Needed: 300 blocks a year that bring an excavator's oil through the side wall of a grapple's head. Datum: the point where the oil passes the wall's outer face.

- The wall is 15 mm thick steel. It can have a round hole of up to 50 mm.
- Outside, a G3/4 hose fitting arrives parallel to the wall. Inside, another G3/4 fitting leads off square to it.
- Both ports follow ISO 1179-1, with a sealing face of 42 mm and a 16 mm stud.
- The inner fitting's hexagon is 32 mm across flats and 9 mm high. A spanner must reach it from inside the head.
- A guard leaves 30 mm below the datum, along the outer hose's axis, and 95 mm out from the wall.
- Oil at 350 bar and 120 l/min; knocks and weather outside.

The spanner inside the head decides the shape. A port in the back of a plain block would lie 15 mm deep in the wall, with the whole hexagon buried. So the block has a neck, 44 mm across and 13 mm long, that fills the wall's hole. The inner port's face then lies 2 mm below the wall's inside, and 7 mm of the hexagon stands clear.

The body is S355 flat bar, which welds to the wall: 50 mm deep, 45 mm wide and 68 mm long. The width just holds the 42 mm sealing face. The neck is milled, and the ports are drilled and tapped.

Ways of 16 and 15 mm meet inside at a right angle, with no plugged cross hole to leak. The thinnest wall is 8.8 mm, round the neck's thread. So thick a wall is stressed most at its bore: 35 MPa x (22² + 13.2²) / (22² - 13.2²) = 74 MPa, under a quarter of S355's yield strength.

CAD program (build123d, mm):

```python
"""Grip port block."""

import math
from build123d import *

GRIP_BLOCK = (50, 45, 23, 45)
GRIP_NECK = (44, 13)
G34 = dict(name="G3/4", d=26.441, pitch=1.814, drill=24.5, spot=42, stud=16, male=15, hex=9, af=32, bore=16, nut=21, ferrule=30, straight=62, elbow=39, leg=61)
PORT_SINK = 1  # depth of the spot face, where a port's face is not milled all over
TOP = (Align.CENTER, Align.CENTER, Align.MAX)


def tan(angle):
    return math.tan(math.radians(angle))


def half_section(*points):
    """The (diameter, height) outline of a round piece, to be revolved about Z."""
    with BuildSketch(Plane.XZ) as sketch:
        with BuildLine():
            Polyline(*[(d / 2, z) for d, z in points], close=True)
        make_face()
    return sketch.sketch


def blind_hole(*steps, point=140):
    """A drilled hole down from z = 0, (diameter, depth) step by step, that ends in the drill's point."""
    points, z = [(0, 0)], 0
    for d, depth in steps:
        points += [(d, -z), (d, -depth)]
        z = depth
    with BuildPart() as hole:
        revolve(half_section(*points, (0, -z - steps[-1][0] / 2 / tan(point / 2))), Axis.Z)
    return hole.part


def port_depths(size):
    """Tapped and drilled, from the sealing face: the full thread is as long as the stud, and the tap's lead runs on beyond it."""
    return size["stud"] + 5, size["stud"] + 8


def port(size, *ways, sink=PORT_SINK):
    """An ISO 1179-1 port down from z = 0 with its spot face, and (diameter, depth) of the oil way behind it."""
    tapped, drilled = port_depths(size)
    with BuildPart() as hole:
        add(blind_hole((size["d"], sink + tapped), (size["drill"], sink + drilled)))
        if sink:
            Cylinder(size["spot"] / 2, sink, align=TOP)
        for way in ways:
            add(blind_hole(way))
    return hole.part


def facing(at, way, x=None):
    """The place at a point whose Z points that way."""
    return Plane(origin=at, x_dir=x, z_dir=way).location


sizes = GRIP_BLOCK
neck = GRIP_NECK
size = G34

depth, width, below, above = sizes
with BuildPart() as block:
    with Locations((0, 0, -below)):
        Box(depth, width, below + above, align=(Align.MIN, Align.CENTER, Align.MIN))
    with Locations((depth / 2, 0, above)):
        add(port(size, (size["bore"], above)), mode=Mode.SUBTRACT)
    with Locations(facing((-neck[1], 0, 0), (-1, 0, 0))):
        Cylinder(neck[0] / 2, neck[1], align=TOP)
        add(port(size, (size["bore"] - 1, neck[1] + depth / 2), sink=0), mode=Mode.SUBTRACT)

result = block.part
```
